The brow of a toy monster's face carries two eyes and two horns, and children lift the whole 130 g robot by it. Taking the centre of its base as datum, it sits on two studs at x = ±4 mm. The eyes press on at x = ±4, z = 9.6, and need studs there. Each horn brings a stud of its own, which enters the upper long side at x = ±4, z = 5.8, square to the face. All studs are 4.88 mm across and 1.7 mm high. The horns stand free and are easily knocked, so they need a firmer hold than an ordinary brick gives. As a loose part it should also take 4.8 mm system pins' collars, 5.7 mm across and 0.75 mm deep. 30,000 are needed yearly.

It is a brick of 1 x 2 studs, 15.8 x 7.8 x 9.6 mm, moulded in ABS with side cores for the holes. Both holes lie directly under the studs, so the walls around them are about 1.2 to 1.5 mm, thinning to 0.7 mm round the counterbores, and I leave the body without further coring; the web between the holes is thicker, at about 3 mm.

A plain round hole would either drop the horn or jam it. These holes have three narrow flats, 4.84 mm across, with lobes between them that clear the stud. That is a stiffer grip than the open underside gives; I estimate 10 to 15 N where the flats grip a whole stud, against about 4 N.

Counterbores of 6.2 x 0.8 mm take a pin's collar. They cost grip: of the horn's 1.7 mm stud only 0.9 mm reaches the flats, and less the 0.15 mm chamfer 0.75 mm grips instead of 1.55 mm. That leaves about 5 to 7 N a horn, well above the robot's 1.3 N of weight but only a little above the underside's 4 N, so the hold is to be tested.

The part in OpenSCAD (millimetres):

```openscad
// Brow brick.

$fn = 96;
eps = 0.01;

PITCH = 8;
GAP = 0.2;  // every outline is this much under the grid
WIDE = PITCH - GAP;
PLATE = 3.2;
BRICK = 3 * PLATE;
STUD_D = 4.88;
STUD_H = 1.7;
STUD_BORE = 3.0;
STUD_EDGE = 0.15;
SOCKET = 4.8;  // flat walls, tubes and pegs touch a stud along lines: about 4 N a stud
// a round socket grips by three narrow flats, and its lobes clear the stud: 10 to 15 N on a stud's full height
ROUND_SOCKET = 4.84;
ROUND_SOCKET_R = 2.3;
SEAT = 2.1;  // depth of the gripping faces, which have no draft
PEG_D = PITCH - SOCKET;
HOLE_Z = 5.8;  // height of a pin hole in a brick
RECESS_D = 6.2;  // counterbore at both ends of a pin hole
RECESS = 0.8;
DRAFT = 0.6;

studs = 2;

function row(count) = [for (k = [0 : count - 1]) (k - (count - 1) / 2) * PITCH];

holes = row(2);

module body() {
    long = studs * PITCH - GAP;
    inset = 2 * BRICK * tan(DRAFT);
    linear_extrude(BRICK, scale = [1 - inset / long, 1 - inset / WIDE])
        square([long, WIDE], center = true);
}

// Stands on z = 0, with its wall sunk by eps into the brick.
module stud(bore) {
    difference() {
        union() {
            translate([0, 0, -eps])
                cylinder(d = STUD_D, h = STUD_H - STUD_EDGE + eps);
            translate([0, 0, STUD_H - STUD_EDGE])
                cylinder(r1 = STUD_D / 2, r2 = STUD_D / 2 - STUD_EDGE, h = STUD_EDGE);
        }
        translate([0, 0, -1])
            cylinder(d = bore, h = STUD_H + 2);
    }
}

module round_socket() {
    offset(r = ROUND_SOCKET_R)
        rotate(90)
            circle(r = ROUND_SOCKET - 2 * ROUND_SOCKET_R, $fn = 3);
}

// The room of a pin hole with its two counterbores, along z through a piece one stud thick.
module pin_hole() {
    linear_extrude(WIDE, center = true)
        round_socket();
    for (side = [0, 1])
        mirror([0, 0, side])
            translate([0, 0, WIDE / 2 - RECESS])
                cylinder(r1 = RECESS_D / 2,
                         r2 = RECESS_D / 2 + 2 * RECESS * tan(DRAFT),
                         h = 2 * RECESS);
}

// The room under a plate: walls and pegs grip the studs.
module underside() {
    translate([0, 0, -eps])
        linear_extrude(SEAT + eps)
            difference() {
                square([(studs - 1) * PITCH + SOCKET, SOCKET], center = true);
                for (x = row(studs - 1))
                    translate([x, 0])
                        circle(d = PEG_D);
            }
}

difference() {
    union() {
        body();
        for (x = row(studs))
            translate([x, 0, BRICK])
                stud(STUD_BORE);
    }
    underside();
    for (x = holes)
        translate([x, 0, HOLE_Z])
            rotate([90, 0, 0])
                pin_hole();
}
```
